Inside a robot's head one bracket carries everything: a 72 g depth camera, the face and the rear shell, all hung on the flat front of a neck post. Taking the post's lower M4 thread as datum, the second is 15 mm above it; the rear shell is screwed on from behind with M3 at 42 mm to each side and 19 mm up, the camera is held by M3 screws from behind at 22.5 mm to each side and 35 mm up, standing 40 mm in front, and the face by 2.9 mm tapping screws from behind at 52 mm to each side and 41 mm up. The shells leave room 60 mm to each side, running shakes the head with up to 2.7 times its weight, and 100 brackets are needed a year.

All four neighbours are screwed on along the same direction, so a single flat plate can hold them. It is laser-cut from 6.35 mm 6061, and the small holes are drilled and tapped in a jig.

The outline follows the screws. It is 32 mm wide at the post and spreads to 116 mm at the face's screws. That leaves out the lower corners, which would carry nothing.

The thickness is set by the rear shell. Its M3 screws are the only ones that thread into the plate, and they get 6 mm of engagement. The camera's and the face's screws only pass through, with their heads on the rear face, so both come off from behind once the rear shell is away. Camera, face and rear shell weigh about 0.35 kg together, so the forces are about 9 N, and the plate is much stiffer than they ask.

CAD program (FreeCAD, mm):

```python
"""Head plate.

x is forward, y to the robot's left and z up, measured from its waist joint. The post's lower M4 thread starts at (15, 0, 577).
"""

import math
import FreeCAD as App
import Part
from FreeCAD import Vector

X = Vector(1, 0, 0)


def belt(x, *wheels):
    """The face at x inside a belt laid anticlockwise round circles (y, z, r)."""
    spans = []
    for (y0, z0, r0), (y1, z1, r1) in zip(wheels, wheels[1:] + wheels[:1]):
        lean = (r1 - r0) / math.hypot(y1 - y0, z1 - z0)
        heading = math.atan2(z1 - z0, y1 - y0) - math.asin(lean)
        out = Vector(0, math.sin(heading), -math.cos(heading))
        spans.append((Vector(x, y0, z0) + out * r0, Vector(x, y1, z1) + out * r1))
    edges = []
    for (start, end), (following, _), (y, z, r) in zip(spans, spans[1:] + spans[:1], wheels[1:] + wheels[:1]):
        centre = Vector(x, y, z)
        out = (end - centre) + (following - centre)
        middle = centre + out * (r / out.Length)
        edges.append(Part.LineSegment(start, end).toShape())
        edges.append(Part.Arc(end, middle, following).toShape())
    return Part.Face(Part.Wire(edges))


CLEARANCE = {2.5: 2.7, 2.9: 3.2, 3: 3.2, 4: 4.3, 5: 5.3, 6: 6.4, 8: 8.4}  # ISO 273 fine

PLATE = 6.35
HEAD_PLATE_X = 15


def holes(d, points):
    """Cylinders of diameter d right through the plate at the points (y, z)."""
    return [Part.makeCylinder(d / 2, PLATE + 2, Vector(HEAD_PLATE_X - 1, y, z), X) for y, z in points]


HEAD_PLATE_BOLTS = holes(CLEARANCE[4], [(0, z) for z in (577, 592)])
CAMERA_SCREWS = holes(CLEARANCE[3], [(y, 612) for y in (-22.5, 22.5)])
VISOR_SCREWS = holes(CLEARANCE[2.9], [(y, 618) for y in (-52, 52)])
HEAD_SHELL_SCREWS = holes(3, [(y, 596) for y in (-42, 42)])  # tapped M3

outline = belt(HEAD_PLATE_X, (-10, 575, 6), (10, 575, 6), (42, 596, 8), (52, 618, 6), (-52, 618, 6), (-42, 596, 8))
plate = outline.extrude(X * PLATE)
plate = plate.cut(HEAD_PLATE_BOLTS + CAMERA_SCREWS + VISOR_SCREWS + HEAD_SHELL_SCREWS)

result = plate
Part.show(result)
```
